This upright panel ties together the rear of a delivery robot's frame and carries wiring and fittings. Heights are from the floor, widths from the centreline, in mm.

- Uprights at ±165: M5 screws at 270 and 610, 4.2 screws at 330, 480, 670 and 820.
- Fans at ±130, heights 453 and 793. Each comes out backward with its duct, whose foot is 44 square.
- Plastic side panels, which grow with warmth: sideways 3.5 mm screws at ±205, 15 behind the panel's front face, heights 290, 650 and 820.
- Rear shell: M4 posts at ±180, heights 318 and 545.
- Switch box: M4 at ±58, heights 322 and 358.
- Circuit board: M3 standoffs at ±75, heights 483 and 557.
- Cables pass through 35 mm grommets at ±50, height 612, and are tied up to 880.
- Side load: 12 N from each of two tiers.
- 3,000 a year.

Nearly every requirement is a hole in one plane, so a single laser-cut sheet of 2 mm 5052 aluminium suits it. Screwed to both uprights at twelve points, it also braces them against the side load.

The side panels' screws run sideways. I bend both long edges back by 90 degrees, which puts a flange at ±205 and stiffens the sheet. The middle hole in each flange is round and locates the panel. The upper and lower ones are upright slots, 7.5 × 4.5 mm, so that the plastic can grow.

The fan openings are 48 × 56 mm, enough for the 44 mm foot. Holes for the shell posts and switch box take M4 clinch nuts, because 2 mm of aluminium is too thin to tap. Pairs of slots hold the cable ties, and a tongue 176 mm wide rises to 888 mm for the last ones.

CAD program (build123d, mm):

```python
"""Back panel. +Y is forward, and y = 0 lies at the robot's drive wheels, so the panel's front face is at y = -162; z is the height from the floor."""

import math
from build123d import *

SIDES = (-1, 1)
X, Y, Z = Vector(1, 0, 0), Vector(0, 1, 0), Vector(0, 0, 1)
CLEAR = {2.9: 3.4, 3: 3.4, 3.5: 4.1, 4: 4.5, 4.2: 4.8, 5: 5.5, 6: 6.6}  # clearance holes
CLINCH = {4: (5.4, 7.9, 2), 5: (6.4, 8.7, 2), 6: (8.7, 11, 4)}  # self-clinching nuts: hole, body, height
VENT_X = 130
VENT_Z = (491, 755)
WELL_X = 180
WELL_Z = (318, 545)
HATCH_Z = 340
SHEET = 2
BOARD_EDGE = 5
POST = 20
REAR_POST = (165, -152)
DECK_Z = (280, 620)
DECK_BOLT = -10  # the deck's bolts lie so far from its underside
PANEL_Y = REAR_POST[1] - POST / 2
PANEL_Z, PANEL_X = (256, 836), 205
PANEL_BACK = PANEL_Y - SHEET
SIDE_SCREW_Y, SIDE_SCREW_Z = -177, (290, 650, 820)  # the middle one locates the panel; the others lie in slots
LINER_RIB = 3
LINER_SCREW_Z = (45, 195)
LINER_Z = [z + SHEET + LINER_RIB for z in DECK_Z]
FAN_Z = (sum(VENT_Z) - sum(LINER_Z)) / 2  # in the liner
DOOR_BOARD_Z, DOOR_BOARD = 520, (160, 84)
GROMMET_X, GROMMET_Z, GROMMET_D = 50, 612, 35
SHELL_SPACER_L = 70
SWITCH_SCREWS = [(x, HATCH_Z + z) for x in (-58, 58) for z in (-18, 18)]
TIE_X, TIE_Z, INNER_TIE_Z = 88, (268, 410, 545, 680, 810), (295, 400, 490, 745)
TOP_TIE = (74, 880)


def block(x, y, z):
    """A box between the two values given for each axis."""
    return Solid.make_box(*(abs(b - a) for a, b in (x, y, z)), Plane((min(x), min(y), min(z))))


def rod(at, way, d, length, draft=0):
    """A cylinder from a point along a way; with draft it grows, or shrinks if that is negative."""
    plane = Plane(at, z_dir=way)
    return Solid.make_cone(d / 2, d / 2 + length * math.tan(math.radians(draft)), length, plane) if draft else Solid.make_cylinder(d / 2, length, plane)


def drill(d, points, way=Z, reach=8):
    """Holes that go so far to each side of their points."""
    add([rod(Vector(p) - way * reach, way, d, 2 * reach) for p in points], mode=Mode.SUBTRACT)


def both(points):
    """Points on the right, and their mirror images."""
    return [(s * p[0], *p[1:]) for s in SIDES for p in points]


def wing(plane, at, heading, width, length, angle, t):
    """Bends a flange from the edge of a sheet that lies on the plane, at an inside radius of t; gives the flange's plane. heading: outward, in degrees from the plane's X."""
    edge = plane.location * Pos(*at) * Rot(0, 0, heading - 90)
    lift = 2 * t if angle > 0 else -t
    section = Face(Wire.make_polygon([(-width / 2, 0, 0), (width / 2, 0, 0), (width / 2, 0, t), (-width / 2, 0, t)]))
    flange = edge * Pos(0, 0, lift) * Rot(angle, 0, 0) * Pos(0, 0, -lift)
    add([edge * Solid.revolve(section, abs(angle), Axis((0, 0, lift), X * angle)), flange * block((-width / 2, width / 2), (0, length), (0, t))])
    return Plane(flange)


BACK = Plane((0, 0, 0), x_dir=X, z_dir=-Y)  # the rear view
WELLS = [Vector(s * WELL_X, PANEL_BACK - SHELL_SPACER_L, z) for s in SIDES for z in WELL_Z]


def board_holes(size, at=(0, 0)):
    return [(at[0] + s * (size[0] / 2 - BOARD_EDGE), at[1] + e * (size[1] / 2 - BOARD_EDGE)) for s in SIDES for e in SIDES]


def tie_bridges(points):
    """Two slots for a cable tie, at each point of a bundle that runs along the sketch's Y."""
    with Locations(*points), GridLocations(10, 0, 2, 1):
        SlotOverall(7, 3, rotation=90, mode=Mode.SUBTRACT)


on_panel = lambda points, y=PANEL_BACK: [Vector(x, y, z) for x, z in points]
LINER_SCREWS = [both([(REAR_POST[0], a + b) for b in LINER_SCREW_Z]) for a in LINER_Z]
DOOR_BOARD_SCREWS = board_holes(DOOR_BOARD, (0, DOOR_BOARD_Z))
TIES = both([(TIE_X, z) for z in TIE_Z] + [(GROMMET_X, z) for z in INNER_TIE_Z] + [TOP_TIE])

(low, high), half = PANEL_Z, PANEL_X - 2 * SHEET
face = BACK.offset(-PANEL_Y)
with BuildPart() as panel:
    with BuildSketch(face):
        with Locations((0, (low + high) / 2)):
            Rectangle(2 * half, high - low)
        with Locations((0, high)):
            RectangleRounded(2 * TOP_TIE[0] + 28, 2 * (TOP_TIE[1] + 8 - high), 6)  # a tongue for the trunks' last ties
        with Locations(*both([(VENT_X, z + FAN_Z) for z in LINER_Z])):
            RectangleRounded(48, 56, 6, mode=Mode.SUBTRACT)  # for the ducts
        tie_bridges(TIES)
    extrude(amount=SHEET)
    for s in SIDES:
        wing(face, (s * half, (low + high) / 2), 90 - s * 90, high - low, 19, 90, SHEET)
    drill(CLEAR[5], on_panel(both([(REAR_POST[0], z + DECK_BOLT) for z in DECK_Z])), Y)
    drill(CLEAR[4.2], on_panel(LINER_SCREWS[0] + LINER_SCREWS[1]), Y)
    drill(CLINCH[4][0], on_panel([(p.X, p.Z) for p in WELLS] + SWITCH_SCREWS), Y)
    drill(4.2, on_panel(DOOR_BOARD_SCREWS), Y)
    drill(GROMMET_D, on_panel(both([(GROMMET_X, GROMMET_Z)])), Y)
    with BuildSketch(Plane.YZ):
        with Locations((SIDE_SCREW_Y, SIDE_SCREW_Z[1])):
            Circle(CLEAR[4] / 2)
        with Locations(*[(SIDE_SCREW_Y, z) for z in SIDE_SCREW_Z[::2]]):
            SlotOverall(CLEAR[4] + 3, CLEAR[4], rotation=90)
    extrude(amount=PANEL_X + 1, both=True, mode=Mode.SUBTRACT)

result = panel.part
```
